The dust-bag compartment of a docking station is closed by a hand-fitted door, and this part makes it airtight. While the station empties the robot, the compartment runs up to 20 kPa below the room. Measured from the inner face of the door's flange, the door has a skirt 10 mm deep, 158.8 × 115.8 mm outside with corners of 4.9 mm; a 1 mm round runs along its foot. The compartment's wall stands 3 mm outside the skirt all round: 164.8 × 121.8 mm. The flange, not this part, takes the thrust on the door. The door must go in and out with one hand. Fine dust, room temperature, 200,000 a year.

A solid ring filling the 3 mm gap would be too stiff to push in by hand, so the seal is a thin lip that bends. EPDM, pressed in a shut mould, gives the lip in one piece without a joint.

The body is a band 0.9 mm thick and 4.4 mm wide, glued round the skirt. It starts 1 mm from the flange, clear of the round at the skirt's foot. From its middle a lip 0.8 mm thick reaches out 2.6 mm. That is 0.5 mm more than the 2.1 mm left in front of the band, so it bends against the compartment's wall.

Under 20 kPa the lip is a small cantilever: 0.02 × 2.6² / 2 = 0.07 N mm per mm of length, or about 0.6 MPa at its root, which is little for EPDM. The mould parts round the lip.

CAD program (build123d, mm):

```python
"""Door seal, drawn where it sits in the station: the inner face of the door's flange lies at y = -254, and the skirt runs from it toward +y."""

from build123d import *

DRAFT = 0.6  # degrees
WALL = 2.0
COVE = WALL / 2
SEAL_H = 4.4
SEAL_AT = COVE + SEAL_H / 2  # from a lid to its seal's lip
LIP_GAP, LIP_T, LIP_BENT = 3.0, 0.8, 0.5  # a lid's seal: the gap that it spans, its lip, and by how much the wall bends this
TOWER_D = 260.0
RECESS = 6.0
BAG_X = (-65.0, 100.0)
BAG_Z = (188.0, 310.0)
PLANES = {"Z": (Plane.XY, 1), "X": (Plane.YZ, 1), "Y": (Plane.XZ, -1)}


def outline(*corners):
    """A polygon; a third number rounds that corner."""
    with BuildSketch() as s:
        Polygon(*[c[:2] for c in corners], align=None)
        for x, y, r in [c for c in corners if len(c) > 2 and c[2]]:
            fillet(s.vertices().sort_by_distance((x, y))[0], r)
    return s.face()


def rect(x0, x1, y0, y1, r=0):
    return outline((x0, y0, r), (x1, y0, r), (x1, y1, r), (x0, y1, r))


def prism(face, start, end, axis="Z", draft=DRAFT, radius=0):
    """The outline, which has its size at start, drawn along the axis to end, narrowing by the draft; a radius rounds its end."""
    plane, sign = PLANES[axis]
    solid = Solid.extrude(face, (0, 0, sign * (end - start)))
    if draft:
        sides = [f for f in solid.faces() if abs(f.normal_at().Z) < 0.5]
        solid = solid.draft(sides, Plane.XY if sign * (end - start) > 0 else -Plane.XY, draft)
    if radius:
        solid = solid.fillet(radius, solid.faces().sort_by(lambda f: abs(f.center().Z))[-1].edges())
    return plane.offset(sign * start).location * solid


def pad(faces, start, end, axis="Z", draft=DRAFT, radius=0, mode=Mode.ADD):
    add([prism(f, start, end, axis, draft, radius) for shape in (faces if isinstance(faces, list) else [faces]) for f in shape.faces()], mode=mode)


def pocket(faces, mouth, floor, axis="Z", draft=DRAFT, radius=0):
    pad(faces, mouth, floor, axis, draft, radius, Mode.SUBTRACT)


def lipped(plan, wall, middle, axis="Z"):
    """A seal round a skirt, whose thin lip bends against a wall, which is given as an inset of the plan."""
    pad(plan(wall + LIP_GAP - 0.9), middle - SEAL_H / 2, middle + SEAL_H / 2, axis, 0)
    pad(plan(wall - LIP_BENT), middle - LIP_T / 2, middle + LIP_T / 2, axis, 0)
    pocket(plan(wall + LIP_GAP), middle - SEAL_H / 2, middle + SEAL_H / 2, axis, 0)


def door_plan(inset):
    return rect(BAG_X[0] + inset, BAG_X[1] - inset, BAG_Z[0] + inset, BAG_Z[1] - inset, 8 - inset)


with BuildPart() as p:
    lipped(door_plan, 0.1, -TOWER_D + RECESS + SEAL_AT, "Y")

result = p.part
```
